The battery of a gull-shaped drone is changed through an opening in the top of its head. This part closes it. Datum: x forward from the opening's centre, y sideways, z up from the ground plane.

- Opening: 98.6 × 62.6 mm, corner radius 5.3 mm.
- The outside continues the head, whose section is |y/a|ⁿ + ((z − m)/(h − m))ⁿ = 1. At x = -26, 9 and 44: a = 58, 52, 45; m = 74, 71, 67; h = 128, 122, 115; n = 3.0, 3.1, 3.0.
- A lip under the seam leaves 94 × 58 mm clear. Its top is 1.3 mm below the outer surface. Round the axis of each magnet it is cut away, 8.6 mm across.
- The head holds two 5 × 2 mm magnets on the centreline: x = -44 with its top at z = 125, and x = 44 with its top at z = 109.
- Air suction up to 1.5 N. Rain and sun, -10 to +40 °C.
- Opened by hand before each flight, then taped.
- 20 a year.

The outside is a double-curved piece of the head, and 20 a year don't pay for a mould. I print it in PA12, crown up, and paint it to match.

The outline is 98 × 62 mm, which leaves 0.3 mm all round. The wall is 1.1 mm: the lip lies 1.3 mm down, so 0.2 mm remains and the crown can sit flush.

Two 8 mm bosses reach down to the head's magnets. Each has a 5.1 mm pocket, 2 mm deep, for a matching magnet, so that the faces meet. The magnets place and hold the hatch without a tool while it is being taped.

A notch at the rear edge, 9 mm wide and 2 mm deep, takes a fingernail. It lies over the lip, so it opens no hole into the head. But under the full wall only 0.2 mm is free below the notch's edge, and a nail is about 0.5 mm thick: it couldn't get under the hatch to lift it off its magnets. So a step is cut into the underside all round the notch, 0.5 mm high and 1.5 mm wide. It opens the gap to 0.7 mm and leaves 0.6 mm of wall there; the tape covers it in flight.

The part in CadQuery (millimetres):

```python
"""Head hatch, drawn in its place on the drone: x = 0 lies 196 behind the opening's centre; z is up from the ground plane."""

import math
import cadquery as cq

HULL = [
    (-412, 31, 53, 112, 87, 2.0, 2.1, 83), (-395, 30, 55, 108, 87, 2.0, 2.2, 83), (-375, 29, 57, 104, 87, 2.1, 2.3, 78),
    (-345, 30, 57, 104, 86, 2.0, 2.1, 66), (-300, 37, 51, 107, 86, 2.0, 2.0, 48), (-250, 47, 36, 112, 85, 2.1, 2.1, 26),
    (-190, 58, 15, 122, 83, 2.3, 2.2, 8), (-130, 66, 7, 133, 82, 2.4, 2.5, 0), (-60, 72, 5, 143, 80, 2.5, 2.7, 0),
    (0, 74, 5, 149, 80, 2.6, 2.8, 0), (60, 73, 5, 148, 80, 2.7, 2.8, 0), (100, 69, 6, 143, 79, 2.8, 2.8, 0),
    (137, 64, 8, 136, 77, 2.9, 2.8, 0), (170, 58, 10, 128, 74, 3.0, 2.8, 0), (205, 52, 13, 122, 71, 3.1, 2.7, 0),
    (240, 45, 19, 115, 67, 3.0, 2.5, 0), (260, 40, 24, 109, 64, 2.6, 2.4, 0), (275, 34, 28, 101, 61, 2.3, 2.3, 0),
    (288, 28, 31, 90, 58, 2.1, 2.2, 0), (300, 22, 34, 81, 56, 2.0, 2.1, 0), (315, 16, 36, 75, 55, 2.0, 2.0, 0),
    (332, 12, 37, 74, 55, 2.0, 2.0, 0), (350, 10, 37, 73, 54, 2.0, 2.0, 0), (372, 8, 37, 71, 52, 2.1, 1.9, 0),
    (386, 6, 41, 66, 50, 2.1, 1.9, 0), (395, 4, 43, 58, 48, 2.0, 2.0, 0), (400, 1, 44, 48, 46, 2.0, 2.0, 0)]
FAN_EDGE = 1.5
HATCH_X, HATCH_SIZE, HATCH_CORNER = 196, (98, 62), 5
HATCH_WALL = 1.1
NAIL_STEP = (0.5, 1.5)  # height and width of the step under the notch's edge, which lets a nail in over the lip
TAIL_EXTRA = 0.45
BOND = 0.1
HULL_JOINT_X = -44
MAGNET, MAGNETS = (5, 2), [(152, 125), (240, 109)]


def rod(d, z0, z1, x=0, y=0):
    return cq.Workplane("XY", origin=(x, y, z0)).circle(d / 2).extrude(z1 - z0)


def pad(size, radius, z0, z1, x=0, y=0, grow=0):
    return (
        cq.Workplane("XY", origin=(x, y, z0))
        .box(size[0] + 2 * grow, size[1] + 2 * grow, z1 - z0, centered=(True, True, False))
        .edges("|Z")
        .fillet(radius + grow)
    )


def steps(a, b, count):
    return [a + (b - a) * k / count for k in range(count + 1)]


def count_up_to(values, s):
    """How many of the values are no greater than s."""
    return sum(1 for v in values if v <= s)


def between(rows, s):
    """The row at s, on smooth curves through the rows."""
    k = min(max(count_up_to([r[0] for r in rows], s) - 1, 0), len(rows) - 2)

    def slope(j, i):
        a, b, c = rows[max(j - 1, 0)], rows[j], rows[min(j + 1, len(rows) - 1)]
        if a is b or b is c:
            return (c[i] - a[i]) / (c[0] - a[0])
        p, q = b[0] - a[0], c[0] - b[0]
        return ((b[i] - a[i]) * q / p + (c[i] - b[i]) * p / q) / (p + q)

    h = rows[k + 1][0] - rows[k][0]
    t = (s - rows[k][0]) / h
    return [(1 + 2 * t) * (1 - t) ** 2 * rows[k][i] + t * (1 - t) ** 2 * h * slope(k, i) + t * t * (3 - 2 * t) * rows[k + 1][i] + t * t * (t - 1) * h * slope(k + 1, i)
            for i in range(1, len(rows[0]))]


def hull_half(x, wall, count):
    """Points (y, z) of the left half of the section at x, from keel to back; they lie closest at the widest line."""
    half, keel, back, mid, above, below, fan = between(HULL, x)
    if wall:
        wall += TAIL_EXTRA * fan / HULL[0][-1]
        less = [wall * math.hypot(1, (a - b) / 2) for a, b in zip(between(HULL, x + 1), between(HULL, x - 1))]
        half, keel, back, fan = half - less[0], keel + less[1], back - less[2], 0
    points = [(0, keel)]
    for high, full, way in ((mid - keel, below, -1), (back - mid, above, 1)):
        fine = []
        for t in steps(0, 1, 120):
            c, s = abs(math.cos(math.pi / 2 * t * t)), math.sin(math.pi / 2 * t * t)
            r = ((c / half) ** full + (s / high) ** full) ** (-1 / full)
            if fan > FAN_EDGE:
                r = (r ** 3 + math.hypot(c / fan, s / FAN_EDGE) ** -3) ** (1 / 3)
            fine.append((r * c, mid + way * r * s))
        run = [0]
        for p, q in zip(fine, fine[1:]):
            run.append(run[-1] + math.dist(p, q))
        quarter = []
        for f in steps(0, 1, count):
            s = run[-1] * (0.7 * (1 - math.cos(f * math.pi / 2)) + 0.3 * f)
            i = min(count_up_to(run, s), len(run) - 1)
            quarter.append(tuple(p + (q - p) * (s - run[i - 1]) / (run[i] - run[i - 1]) for p, q in zip(fine[i - 1], fine[i])))
        points += quarter[::way][1:]
    return points


def hull_section(x, wall=0, count=8):
    left = hull_half(x, wall, count)
    points = [cq.Vector(x, y, z) for y, z in left] + [cq.Vector(x, -y, z) for y, z in left[-2::-1]]
    across = cq.Vector(0, left[1][0], 0)
    edge = cq.Edge.makeSpline(points, tangents=[across, across], parameters=list(range(len(points))), scale=False)
    return cq.Wire.assembleEdges([edge])


def front_loft(wall=0):
    sections = [hull_section(x, wall) for x in steps(HULL_JOINT_X, 356, 20)]
    return cq.Workplane(obj=cq.Solid.makeLoft(sections))


def magnet_pocket(x, z0, z1):
    return rod(MAGNET[0] + BOND, z0, z1, x=x)


def make_head_hatch():
    room = front_loft(HATCH_WALL)
    for x, z in MAGNETS:
        room = room.cut(rod(MAGNET[0] + 3, z, 150, x=x))

    notch = (4, 9), 1.5, 100, 150, HATCH_X - HATCH_SIZE[0] / 2, 14
    nail_step = pad(*notch, grow=NAIL_STEP[1]).intersect(front_loft(HATCH_WALL - NAIL_STEP[0]))

    hatch = pad(HATCH_SIZE, HATCH_CORNER, 100, 150, x=HATCH_X).intersect(front_loft()).cut(room)
    for x, z in MAGNETS:
        hatch = hatch.cut(magnet_pocket(x, z - 1, z + MAGNET[1]))
    hatch = hatch.cut(pad(*notch))  # nail notch
    return hatch.cut(nail_step)


result = make_head_hatch()
```
